Body of a robot vacuum's pull-out bin: 250 ml of dust, 150 ml of water, dry room for pump and wires.

- Datum: robot centre at floor level; x left, y aft, z up.
- Bay: 192.6 wide below z 24.5, 198 above; stops at y 84. Skin: radius 173, open 222 wide. Separate bottom to z 12, top plate from z 67.5.
- Dirt inlet in front: x ±38, z 22 to 37. Emptying port behind: x ±18.5, z 16.5 to 33.5, y 175.
- Filter well above: to z 48.2, x ±60, y 86.7 to 129.1; its spout in front: x ±44.6, z 59.4 to 67.5.
- Pump pipes, 3 mm: (84, 109) and (84, 117). Cloth outlets: y 105, x 0 and ±69.
- Connectors: front rim, x ±84. Charging strips: rear rim, x ±63.5, for 8 mm pins at x ±65. Latch: rear centre.
- Fill plug, 12 mm, in a cup of the top plate: (-84, 122); the cup's underside is at z 65.5. Vent hole in the top plate: (50, 155).
- Infrared receivers at x ±106 look aft through it.
- Suction up to 20 kPa.
- 60,000 a year.

Dust, water and wires must stay apart in one small body. I nest them: the dust chamber opens upward, and the tank opens downward and wraps round and under it. A roof at z 59 to 60.6 closes the tank and leaves a dry room above for pump and wires. Each room is then cored straight from one side of the mould. Slides form only the dirt inlet and the emptying port. For this the dust chamber's outer face leans inward by 0.5° both upward and downward from the top of the tank's roof. A single slope from rim to floor would widen upward in the dry room, an undercut of 0.06 mm over its 6.9 mm. The wall's rim is 1.5 mm thick.

ABS welds to a bottom of the same plastic and holds screws. A smoked clear grade lets the receivers see through thin wings at both sides.

The dust chamber's floor is at z 18 and 1.6 mm thick. Over its 66 mm depth, 20 kPa gives about 0.5 × 0.02 × (66 / 1.6)² = 17 MPa, which ABS stands.

Two pipes drop from the pump's pocket. One draws from the tank's floor; the other feeds a walled channel over the cloth outlets. Notches in the rim take connectors and charging strips.

If the filler neck only butted against the top plate's cup at z 65.5, water spilt while filling could seep into the dry room. The neck therefore ends 0.6 mm lower, and a 1 mm bead of silicone sealant is laid on its rim before the plate is screwed down. Pressed to 0.6 mm, the bead spreads to 0.79 / 0.6 = 1.3 mm, and the cup covers 1.4 mm of the rim; without the gap it would be squeezed into the bore, where the plug sits. The sealant is a neutral-curing grade, as acetic vapour would corrode the contacts. A bin that is opened for repair needs a new bead.

The part in CadQuery (millimetres):

```python
"""Bin body."""

import math
import cadquery as cq

WALL, THIN = 2.0, 1.6
DRAFT, FINE = 1.0, 0.5  # degrees; FINE on ribs, bosses and deep walls
SMALL_BOSS = 4.6
SMALL_PILOT = 1.7
SIDES = (1, -1)
BODY_R = 173
BELLY_Z, BELLY_R, BELLY_ANGLE = 10, 150, 28
CAP_Z = 98
FLOOR_TOP = 24.5
INLET_X = 38
INLET_Z = (22, 37)
OUTLET_X = 43
OUTLET_Z = 61
BIN_X, BIN_Y, BIN_RIM, BIN_TOP, WING_X = 95.5, 84, 67.5, 69.5, 110
BIN_BAY_X = 99
DUST_Z, TANK_Z, DUST_X, DUST_Y = 18, 59, 72, (86.2, 130, 152)  # leaves 330 ml for dust and 220 ml for water; 250 and 150 are needed
PORT_X, PORT_Z, PORT_Y = 18.5, (16.5, 33.5), 175
BIN_SCREWS = [(s * x, y) for x, y in ((84, 95), (72, 144)) for s in SIDES]
LATCH, LATCH_TRAVEL, LATCH_SEAT = (17, 154.6, 169.2, 49), 2.8, 35.5  # half width, front, back, underside
FILLER_AT, VENT_AT, PUMP_AT, PLUG_X = (-84, 122), (50, 155), (84, 120), 84
PUMP_PORTS, PUMP_Z, O_RING = (-11, -3), 54.5, (3, 1)  # delivery and suction, along the pump; bore and cord
DRIP_X = 69
DRIP_Y = 105
STRAINER_SCREWS = [(79.5, 115), (63.5, 125)]
TANK_SCREWS = [(s * x, y) for x, y in ((88, 110), (32.5, 154)) for s in SIDES] + STRAINER_SCREWS
TANK_SEAT, TANK_BOSS = BELLY_Z + 1.8, 7.4  # their bosses are welded shut with the rim
CONTACT_X = 65
CONTACT_Z = 64.5
CONTACT_W = 16
STRIP = 0.5
PIN_D = 8


def lean(height, draft=FINE):
    return height * math.tan(math.radians(draft))


def block(x0, x1, y0, y1, a, b, draft=FINE):
    """A rectangle extruded from level a to level b, narrowing toward b."""
    plane = cq.Workplane("XY", origin=((x0 + x1) / 2, (y0 + y1) / 2, a))
    return plane.rect(abs(x1 - x0), abs(y1 - y0)).extrude(b - a, taper=draft)


def pins(d, places, a, b, draft=FINE):
    """Discs extruded from level a to level b, narrowing toward b."""
    return cq.Workplane("XY", origin=(0, 0, a)).pushPoints(places).circle(d / 2).extrude(b - a, taper=draft)


def window(half, z0, z1, y0, y1, r):
    """A rounded opening, or its collar, from y0 back to y1."""
    plane = cq.Workplane("XZ", origin=(0, y0, (z0 + z1) / 2))
    return plane.rect(2 * half, z1 - z0).extrude(y0 - y1).edges("|Y").fillet(r)


def spun(*profile):
    """A profile in (r, z) revolved about z."""
    return cq.Workplane("XZ").polyline(profile).close().revolve(360, (0, 0), (0, 1))


TANK_ROOF, PIPES = TANK_Z + THIN, [(PUMP_AT[0], PUMP_AT[1] + y) for y in PUMP_PORTS]
CONTACT_R = BODY_R - lean(CONTACT_Z - FLOOR_TOP) + STRIP
CONTACT_ANGLE = math.degrees(math.asin(CONTACT_X / (CONTACT_R + PIN_D / 2)))


def belly(lift=0):
    """The robot's underside, or the room over it."""
    z, r = BELLY_Z + lift, BELLY_R - lift / 4
    return spun((0, z), (r, z), (r + 30, z + lean(30, BELLY_ANGLE)), (r + 30, CAP_Z), (0, CAP_Z))


def bin_block(a, b, inset=0):
    front = block(-BIN_X + inset, BIN_X - inset, BIN_Y + inset, 200, a, b)
    return pins(2 * (BODY_R - inset), [(0, 0)], a, b).intersect(front)


def bin_belly(lift):
    """The belly, with a flat block under the emptying port."""
    under_port = (
        cq.Workplane("XY", origin=(0, 0, FLOOR_TOP + 3))
        .polyline([(-46.5 + lift, 130), (46.5 - lift, 130), (35 - lift, 180), (-35 + lift, 180)])
        .close()
        .extrude(BELLY_Z + lift - FLOOR_TOP - 3, taper=DRAFT)
    )
    return belly(lift).union(under_port)


def dust_block(a, b, grow=0):
    front, bend, rear = DUST_Y
    half = [(DUST_X + grow, front - grow), (DUST_X + grow, bend + grow / 2), (34 + grow / 3, rear + grow)]
    points = half + [(-x, y) for x, y in reversed(half)]
    return cq.Workplane("XY", origin=(0, 0, a)).polyline(points).close().extrude(b - a, taper=FINE)


def channel(width, a, b):
    """The drip channel, from the far outlet to the pump's feed."""
    x0, x1 = -DRIP_X, DUST_X + 5
    plane = cq.Workplane("XY", origin=((x0 + x1) / 2, DRIP_Y, a))
    return plane.slot2D(x1 - x0 + width, width).extrude(b - a, taper=FINE)


def well(wall, a, b):
    return block(
        DUST_X + 2 - wall * 0.75, PIPES[0][0] + 1.5 + wall,
        DRIP_Y - 1.5 - wall, STRAINER_SCREWS[0][1] - 1.5 + wall, a, b,
    )


outside = bin_block(FLOOR_TOP, BIN_RIM).union(bin_block(FLOOR_TOP, BELLY_Z))

# the tank, open below, and the dry room over it
body = outside.cut(bin_block(BELLY_Z, TANK_Z, THIN + 0.1)).cut(bin_block(BIN_RIM, TANK_ROOF, 2.1))

# the dust chamber, and pockets for latch and pump
for end in (BIN_RIM, DUST_Z - THIN):  # its wall narrows both ways from the tank's roof, so that either core draws
    body = body.union(dust_block(TANK_ROOF, end, THIN).intersect(outside))
port_room = block(-PORT_X - 2.2, PORT_X + 2.2, DUST_Y[2], 180, TANK_ROOF, PORT_Z[0] - THIN)
pump_room = block(DUST_X, BIN_X, PUMP_AT[1] - 19, PUMP_AT[1] + 17, TANK_ROOF, PUMP_Z - WALL)
body = body.union(port_room.intersect(outside)).union(pump_room.intersect(outside))
body = body.union(pins(SMALL_BOSS + 0.4, TANK_SCREWS[:-1], TANK_Z, BELLY_Z))
for x, y in TANK_SCREWS[:2]:
    body = body.union(block(x, math.copysign(BIN_X - 1, x), y - 1.2, y + 1.2, TANK_Z, BELLY_Z))
body = body.cut(dust_block(BIN_RIM, DUST_Z)).cut(
    block(-LATCH[0] - 0.5, LATCH[0] + 0.5, LATCH[1] - 0.4, LATCH[2] + 0.4, BIN_RIM, LATCH_SEAT)
)

# two pipes under the pump: one draws from the tank's floor, the other feeds a channel that is welded round the outlets in it
(pipe_x, feed_y), (_, suction_y) = PIPES
pipe_wall = (
    cq.Workplane("XY", origin=(0, 0, PUMP_Z - WALL))
    .moveTo(pipe_x + 3.5, feed_y)
    .lineTo(pipe_x + 3.5, suction_y)
    .threePointArc((pipe_x, suction_y + 3.5), (pipe_x - 3.5, suction_y))
    .lineTo(pipe_x - 3.5, feed_y)
    .close()
    .extrude(BELLY_Z - PUMP_Z + WALL, taper=FINE)
)
well_room = well(0, BELLY_Z, PUMP_Z - WALL).cut(
    pins(SMALL_BOSS - 0.2 + 2 * lean(PUMP_Z - WALL - BELLY_Z), STRAINER_SCREWS[:1], PUMP_Z - WALL, BELLY_Z)
)
body = (
    body.union(well(2, PUMP_Z - WALL, BELLY_Z).union(pipe_wall))
    .union(channel(5.6, DUST_Z - THIN, BELLY_Z))
    .union(pins(SMALL_BOSS, TANK_SCREWS[-1:], DUST_Z - THIN, BELLY_Z))
    .union(pins(SMALL_BOSS, TANK_SCREWS[-1:], DUST_Z, TANK_SEAT + 8.5))
    .cut(block(DUST_X + 2.4, BIN_X - 2.4, PUMP_AT[1] - 15, PUMP_AT[1] + 15, BIN_RIM, PUMP_Z))
    .cut(pins(TANK_BOSS, TANK_SCREWS, BELLY_Z, TANK_SEAT + THIN, 0))
    .cut(pins(SMALL_PILOT, TANK_SCREWS, BELLY_Z, TANK_SEAT + 7, 0))
    .cut(pins(4, PIPES, BELLY_Z, PUMP_Z))
    .cut(well_room)
    .cut(channel(2.6, BELLY_Z, DUST_Z - THIN))
    .cut(pins(O_RING[0] + 1.6 * O_RING[1], PIPES, PUMP_Z - 1.3 * O_RING[1], PUMP_Z, 0))
    .cut(block(pipe_x - 1.2, pipe_x + 1.2, suction_y, suction_y + 4, BELLY_Z, BELLY_Z + WALL + 2, DRAFT))
)

body = (
    body.union(pins(15, [FILLER_AT], TANK_ROOF, BIN_RIM - WALL - 0.6))  # a bead of silicone sealant fills the gap under the top plate's cup
    .cut(pins(11.6, [FILLER_AT], BIN_RIM, TANK_Z))
    .union(pins(5, [VENT_AT], TANK_ROOF, BIN_TOP - 0.2))  # lets the air out of the tank's far half as it fills
    .cut(pins(2.4, [VENT_AT], TANK_Z, BIN_RIM))
    .cut(pins(1, [VENT_AT], BIN_RIM - 1, BIN_TOP, 0))
    .union(pins(SMALL_BOSS, BIN_SCREWS, TANK_ROOF, BIN_RIM - 1.7))
    .cut(pins(SMALL_PILOT, BIN_SCREWS, TANK_ROOF - 0.4, BIN_RIM, 0))
    .intersect(bin_belly(WALL))
)

# wings, rails and the port's collar
wings = spun(
    (BODY_R - 2.3, FLOOR_TOP), (BODY_R, FLOOR_TOP),
    (BODY_R - lean(BIN_RIM - FLOOR_TOP), BIN_RIM), (BODY_R - 1.85, BIN_RIM),
)
for s in SIDES:
    contact = block(-CONTACT_W / 2 - 0.1, CONTACT_W / 2 + 0.1, 169, 175, BIN_RIM - STRIP - 0.05, CAP_Z, 0)
    body = (
        body.union(wings.intersect(block(s * (BIN_X - 1.2), s * (WING_X + 0.3), 100, 200, 0, CAP_Z)))
        .union(block(s * (BIN_X - 1), s * (BIN_BAY_X - 0.3), BIN_Y + 1, 138, FLOOR_TOP + 0.1, FLOOR_TOP + 2, 0))
        .union(block(s * (LATCH[0] - 1.6), s * (LATCH[0] + 0.6), 159, 164, LATCH_SEAT, LATCH[3] - LATCH_TRAVEL))
        .cut(block(s * (PLUG_X - 6), s * (PLUG_X + 6), BIN_Y - 1, BIN_Y + 3, BIN_RIM, OUTLET_Z, 0))
        .union(block(s * PLUG_X - 2, s * PLUG_X + 2, BIN_Y + 4.8, BIN_Y + 6.2, TANK_ROOF, OUTLET_Z + 2, 0))  # behind the connector
        .cut(contact.rotate((0, 0, 0), (0, 0, 1), s * CONTACT_ANGLE))
    )

body = (
    body.union(window(PORT_X + 4.5, PORT_Z[0] - 2.2, PORT_Z[1] + 2.2, BODY_R - 2.5, PORT_Y, 3))
    .cut(block(-LATCH[0] + 2, LATCH[0] - 2, LATCH[2], 180, BIN_RIM, LATCH[3] + 1))
    .cut(block(-OUTLET_X - THIN - 0.1, OUTLET_X + THIN + 0.1, BIN_Y - 1, DUST_Y[0] + 1, BIN_RIM, OUTLET_Z - THIN - 0.1))  # for the filter well's spout
    .cut(window(PORT_X, *PORT_Z, DUST_Y[2] + 6, PORT_Y + 1, 2))
    .cut(window(PORT_X - 2, DUST_Z + 0.1, PORT_Z[1] - 2.5, DUST_Y[2] - 2, DUST_Y[2] + 7, 2))
    .cut(window(INLET_X, *INLET_Z, BIN_Y - 1, DUST_Y[0] + 1.5, 3))
)

result = body
```
